- Joins a walking robot's foot to the output of its ankle roll drive. One design must serve left and right feet.
- Datum: the ankle's centre, with the roll axis running fore and aft.
- Drive hub: upright face 53 mm ahead; pilot 24 mm, 2 mm high; eight M4 threads on a 37 mm circle; one 3 mm dowel on that circle, midway between two threads and level with the axis, on opposite sides in left and right feet.
- Force sensor: flat top 50 mm below the axis, centred under the ankle; four M5 threads on a 46 mm circle, at 45° to the roll axis.
- Rear support plate: its front face is 26.5 mm behind the ankle; three M4 screws, 46 mm below the axis, at the middle and 22 mm to each side.
- Between hub and rear plate, the drive and its carrier roll ±20° and sweep down to 37 mm below the axis.
- Loads: 70 N m in roll; 89 N m in pitch, which the hub and the rear plate take between them; 650 N of weight.
- Indoors, dry. 40 a year.

Three faces must keep their places: the hub's, the sensor's and the rear plate's. An angle milled from solid 7075 holds them without a joint at the corner, where a bolted pair of plates would have to carry the roll torque through screws.

The upright is 7 mm thick. Below the hub it narrows to about 34 mm. Less the two lowest screw holes, its second moment there is about 19,900 mm⁴, and 70 N m bends it in its own plane with 70,000 × 17 / 19,900 = 60 MPa. It then flares to 60 mm at the base.

The base is 8 mm thick and ends 42 mm below the axis, which leaves 5 mm under the rolling drive. That thickness also takes the three M4 threads in its rear edge. In pitch, the hub and the rear plate, 86.5 mm apart, load the part with 89,000 / 86.5 = 1,030 N each, one up and one down. At the sensor's front screws, 40 mm behind the upright, this bends the base with 1,030 × 40 / 520 = 79 MPa; 7075-T6 yields at over 400.

The pilot recess is blind, 2.5 mm deep. Eight countersunk screws lie flush in the front. Two dowel holes, half a turn apart, let the same piece serve either foot. The front also has a shallow round recess, and the base a 30 mm hole.

The model, in FreeCAD:

```python
"""Foot pedestal."""

import math
import FreeCAD as App
import Part
from FreeCAD import Vector

PITCH = {2: 0.4, 2.5: 0.45, 3: 0.5, 4: 0.7, 5: 0.8, 6: 1.0, 8: 1.25}
CORE = {2: 1.6, 2.5: 2.05, 3: 2.5, 4: 3.3, 5: 4.2, 6: 5.0, 8: 6.8}
CLEAR = {2: 2.4, 2.5: 2.9, 3: 3.4, 4: 4.5, 5: 5.5, 6: 6.6, 8: 9}
LEAD_IN = 0.4
TIGHT = 0.02  # added to the dowel's hole, so that the part slides on
Y = Vector(0, 1, 0)
Z = Vector(0, 0, 1)


def circle_of(count, pcd):
    """The points (u, v) of a bolt circle, half a step off its first axis."""
    return [polar(pcd / 2, (k + 0.5) * 360 / count) for k in range(count)]


def polar(radius, angle):
    return radius * math.cos(math.radians(angle)), radius * math.sin(math.radians(angle))


def block(xs, ys, zs):
    return Part.makeBox(xs[1] - xs[0], ys[1] - ys[0], zs[1] - zs[0], Vector(xs[0], ys[0], zs[0]))


def bore(places, way, d, depth, lead=0.0):
    """Holes that go in the given way from their places, with a lead-in."""
    tools = [Part.makeCylinder(d / 2, depth, p, way) for p in places]
    if lead:
        tools += [Part.makeCone(d / 2 + lead, d / 2, lead, p, way) for p in places]
    return tools


def tapped(places, way, m, depth):
    return bore(places, way, m, depth) + bore(places, way, CORE[m], depth + 2 * PITCH[m])


def countersunk(places, way, m, depth):
    return bore(places, way, CLEAR[m], depth, (2.24 * m - CLEAR[m]) / 2)  # ISO 10642


def edges_along_y(solid, x, z):
    """The edges along y at x and z, on both sides of the part."""
    return [e for e in solid.Edges
            if abs(abs(e.CenterOfMass.x) - x) < 0.01 and abs(e.CenterOfMass.z - z) < 0.01]


# The drive's output: pilot, dowel and screws
PILOT = 24
DOWEL = 3
OUTPUT_M, OUTPUT_COUNT, OUTPUT_PCD = 4, 8, 37
PILOT_HEIGHT = 2

SADDLE = (26.5, 33.5)
PEDESTAL = (-60, -53)
PEDESTAL_BASE = (-50, -42)
SENSOR_M, SENSOR_COUNT, SENSOR_PCD = 5, 4, 46
SADDLE_SCREWS = [Vector(x, SADDLE[0], sum(PEDESTAL_BASE) / 2) for x in (-22, 0, 22)]

low, high = PEDESTAL_BASE
front, back = PEDESTAL

# The upright plate: a disc on a flared foot
radius = 24
top, flare = Vector(15, 0, -10), Vector(19, 0, -28)
along = (flare - top).normalize()
foot = top - along * top.dot(along)  # the point of the flank's line that is nearest to the disc's axis
neck = foot + along * math.sqrt(radius ** 2 - foot.Length ** 2)  # where the flank leaves the disc

half = [(neck.x, neck.z), (flare.x, flare.z), (30, high), (30, low)]
corners = [Vector(x, front, z) for x, z in half + [(-x, z) for x, z in half[::-1]]]
rim = Part.Arc(corners[-1], Vector(0, front, radius), corners[0]).toShape()
outline = Part.Wire(Part.makePolygon(corners).Edges + [rim])
plate = Part.Face(outline).extrude(Y * (back - front))
plate = plate.makeFillet(12, edges_along_y(plate, flare.x, flare.z))
plate = plate.makeFillet(6, edges_along_y(plate, neck.x, neck.z))

pedestal = plate.fuse(block((-30, 30), (back, SADDLE[0]), PEDESTAL_BASE)).removeSplitter()

holes = bore([Vector(0, back, 0)], -Y, PILOT, PILOT_HEIGHT + 0.5, LEAD_IN)
holes += bore([Vector(x, back, 0) for x in (-OUTPUT_PCD / 2, OUTPUT_PCD / 2)], -Y, DOWEL + TIGHT, back - front)
holes += countersunk([Vector(x, front, z) for x, z in circle_of(OUTPUT_COUNT, OUTPUT_PCD)], Y, OUTPUT_M, back - front)
holes += bore([Vector(x, y, high) for x, y in circle_of(SENSOR_COUNT, SENSOR_PCD)], -Z, CLEAR[SENSOR_M], high - low)
holes += bore([Vector(0, 0, high)], -Z, 30, high - low)
holes += bore([Vector(0, front, 0)], Y, 25, 1, LEAD_IN)  # the sunk disc in its face
holes += tapped(SADDLE_SCREWS, -Y, 4, 8)

result = pedestal.cut(holes)
Part.show(result)
```
